Each steered wheel of a walk-behind machine runs on two 6205 ball bearings, and something has to keep it from sliding off its axle.

- The axle's end is 25 mm across with a 1 mm bevel, and has an M10 tapped hole in its middle.
- The outer bearing's inner ring sits 0.4 mm short of the axle's end face. That float must remain.
- This inner ring is 33.6 mm across outside; only it may be touched, as the outer ring turns with the wheel.
- The screw's head is 17.5 mm across and 5.5 mm high.
- A cap closes the hub: inside it there is room 48 mm across and 22 mm beyond the axle's end.
- Outward push on the wheel in a tight turn: about 1.5 kN.
- Some damp gets in.
- 300 a year.

The part is a plain disc that the M10 screw clamps hard against the axle's end. Because it seats on the axle and not on the bearing, the 0.4 mm of float stays whatever the screw's torque.

An outside diameter of 32 mm overlaps the inner ring by 3.5 mm all round and stays inside its 33.6 mm, so it can't rub on the part that turns. The bore is 11 mm, the normal clearance for M10, which leaves a wide seat under the screw's head.

At 4 mm thick it is stiff enough. The wheel pushes it away from the axle, so only the screw's head holds it, and it bends at that head's edge. The 1.5 kN acts about 6 mm outside this edge, 9 N m spread round 55 mm of circumference, which is about 61 MPa; S355 yields at 355 MPa. With the screw's head it takes 9.5 mm of the 22 under the cap.

I turn it from 32 mm S355 bar, so the outside needs only its 0.5 mm edge bevels, then drill, part off and zinc plate it against the damp.

The model, in build123d:

```python
"""Axle washer."""

from build123d import *

CLEAR = {3: 3.4, 4: 4.5, 5: 5.5, 6: 6.6, 8: 9, 10: 11, 12: 13.5, 16: 17.5, 20: 22}  # ISO 273


def outline(*corners):
    """A sketch through corners (x, y), or (x, y, radius) where they are rounded."""
    with BuildSketch(mode=Mode.PRIVATE) as sketch:
        points = [c[:2] for c in corners]
        turning = sum(a[0] * b[1] - a[1] * b[0] for a, b in zip(points, points[1:] + points[:1]))
        Polygon(*(points if turning > 0 else points[::-1]), align=None)
        for x, y, radius in (c for c in corners if len(c) == 3):
            fillet(sketch.vertices().sort_by_distance((x, y, 0))[0], radius)
    return sketch.sketch


def spun(*corners):
    """A body of revolution about z through corners (r, z) or (r, z, radius)."""
    with BuildPart(mode=Mode.PRIVATE) as body:
        with BuildSketch(Plane.XZ):
            add(outline(*corners))
        revolve(axis=Axis.Z)
    return body.part


outside = 32
bore = CLEAR[10]
length = 4
edge = 0.5

with BuildPart() as ring:
    add(spun((bore / 2, 0), (outside / 2 - edge, 0), (outside / 2, edge), (outside / 2, length - edge), (outside / 2 - edge, length), (bore / 2, length)))

result = ring.part
```
